Three ring chokes stand in the cooling duct of a power unit, and one pattern of cup, used at both faces of each, must centre them and insulate them from the earthed chassis by at least 5.5 mm; that makes six a unit and 7,200 a year. Each live winding is 110 mm across with a 44 mm eye and is 44 mm high, starting 7.5 mm from the chassis face; on its front lies a foam ring, 67.5 to 91.5 mm across, to be held at 4 mm thick, and on its axis a 7.1 mm standoff with an M5 thread ends 43.5 mm from the chassis, where a screw with an 11 mm washer closes the stack. Fan air, 40 °C at the inlet, must reach the faces and the eye, the nearest standoff begins 61 mm from the axis, and a 5 g knock on an estimated 1.8 kg choke gives 1.8 × 9.81 × 5 = 88 N.

A closed cup would shut the air off, so this one is a hub with six spokes. At 8 mm wide they cover only 6 × 8 / (π × 77) = 20% of the winding's face at its mean diameter. A 2.5 mm spoke on a 5 mm rib gives the 7.5 mm stand-off from the chassis.

Six fins, 43 mm across, enter the 44 mm eye and centre the choke. The hub is a well whose floor lies 12 mm beyond the spokes' seat. At the front this brings the floor level with the standoff's end, so the washer bears on both and the foam stays at 4 mm however hard the screw is turned.

Sideways the insulation depends on where the nearest other standoff stands. The winding can shift 0.5 mm on the fins and the cup 0.2 mm on its standoff, so a standoff that begins 61 mm from the axis leaves only 61 − 55 − 0.7 = 5.3 mm, 0.2 mm under the 5.5 mm required. The chassis's designer is therefore asked to set the three standoffs beside the chokes 4 mm farther downstream, 22 mm instead of 18 mm past the line of the chokes' axes, before the chassis is punched. A move across the duct would gain the two that stand between chokes only 0.5 mm, to 61.5 mm, before the next choke became the nearer. At 62 mm across the duct the nearest then begins √(62² + 22²) − 3.55 = 62.2 mm from the axis, for a gap of 62.2 − 55 − 0.7 = 6.5 mm. The cup itself stays the same.

If the knock pushes the choke forward, each spoke takes 88 / 6 = 15 N, 18 mm beyond its fin: 15 × 18 / 27 mm³ = 10 MPa, low for glass-filled nylon. The V0 grade suits a part touching a live winding. Walls of 2.5 mm and draft on hub, fins and ribs let it be moulded in a straight pull.

The model, in CadQuery:

```python
"""Bridge choke cup, as it stands at the rear: z = 0 is the back of the spokes, 5 mm off the chassis face, and z points
away from the chassis. The front cup is the same part turned over.
"""

import cadquery as cq

PLAY = 0.2
BRIDGE = {"od": 102, "id": 57, "h": 33, "build": (4, 6.5, 5.5), "turns": 48}  # 0.35 mH at 50 A
WALL = 2.5
DRAFT = 0.75
SEAT_CUP, EYE_PLAY = 14.5, 0.5  # the front cup's floor ends level with its standoff
CUP_D, SPOKES, SPOKE_W, SPOKE_RIB = 20, 6, 8, 5
STANDOFF = {3: 4.2, 4: 7.1, 5: 7.1}


def wound_size(choke):
    outside, inside, face = choke["build"]
    return choke["od"] + 2 * outside, choke["id"] - 2 * inside, choke["h"] + 2 * face


choke = BRIDGE

outer, eye, _ = wound_size(choke)
hub = CUP_D / 2


def ribs(start, length, height, taper):
    """Upright ribs, one along each spoke, from the radius start outward."""
    return (
        cq.Workplane("XY")
        .polarArray(start + length / 2, 90, 360, SPOKES)
        .rect(length, WALL)
        .extrude(height, taper=taper)
    )


# each bar makes two opposite spokes
bar = cq.Workplane("XY").box(outer, SPOKE_W, WALL, centered=(True, True, False))
seat = bar.rotate((0, 0, 0), (0, 0, 1), 90)
for i in range(1, SPOKES // 2):
    seat = seat.union(bar.rotate((0, 0, 0), (0, 0, 1), 90 + i * 360 / SPOKES))

seat = (
    seat.union(ribs(hub - 2, outer / 2 - hub, SPOKE_RIB, 2).mirror("XY"))
    .union(ribs(hub - WALL, eye / 2 - EYE_PLAY - hub + WALL, SEAT_CUP, DRAFT))
    .union(cq.Workplane("XY").circle(hub).extrude(SEAT_CUP + WALL, taper=DRAFT))
    .cut(cq.Workplane("XY").circle(hub - WALL).extrude(SEAT_CUP, taper=DRAFT))
)
seat = seat.edges().filter(lambda e: e.IsClosed() and e.Center().z > WALL).fillet(1)
seat = seat.cut(cq.Workplane("XY").circle(STANDOFF[5] / 2 + PLAY).extrude(SEAT_CUP + 2 * WALL))

result = seat
```
